An electrician must be able to read a socket's rating years after it was fitted.

- It goes on the left side of a smooth nylon barrel, 41.8 mm in radius.
- The clear height there runs from 16 mm behind the barrel's rim, where a turning ring ends, to 43 mm, where a fillet begins.
- The ring's inside is at radius 51.5 mm and must not touch it.
- Hosing, sun and fingers; -40 to 95 °C.
- It is applied by hand at the end of assembly, 20,000 a year.

The rating needs a flat printed surface that bends round a barrel and survives water. Adhesive polyester film does this, and a steel-rule die cuts it in one stroke.

It is 28 mm long round the barrel and 20 mm high. That fits the 27 mm of clear height with room for a hand-placed error. The film is 0.2 mm thick, so on the 41.8 mm barrel it stands at radius 42.0 mm, far inside the ring. The corners are rounded to 2 mm, because a sharp corner is where wet film starts to peel.

The part in build123d (millimetres):

```python
"""Label, bent about the barrel's axis, z.

z = 0 is the label's mid-height, not the barrel's rim, and +x points out through its middle, to the barrel's left once fitted.
"""

from math import sin
from build123d import *

BARREL_R = 41.8
RING_R = 55
LABEL_W = 20
LABEL_L = 28
LABEL_T = 0.2
LABEL_CORNER = 2

with BuildPart() as label:
    with BuildSketch(Plane.YZ):
        RectangleRounded(2 * BARREL_R * sin(LABEL_L / 2 / BARREL_R), LABEL_W, LABEL_CORNER)
    extrude(amount=RING_R)
    Cylinder(BARREL_R + LABEL_T, 2 * LABEL_W, rotation=(0, 0, 180), mode=Mode.INTERSECT)
    Cylinder(BARREL_R, 2 * LABEL_W, rotation=(0, 0, 180), mode=Mode.SUBTRACT)

result = label.part
```
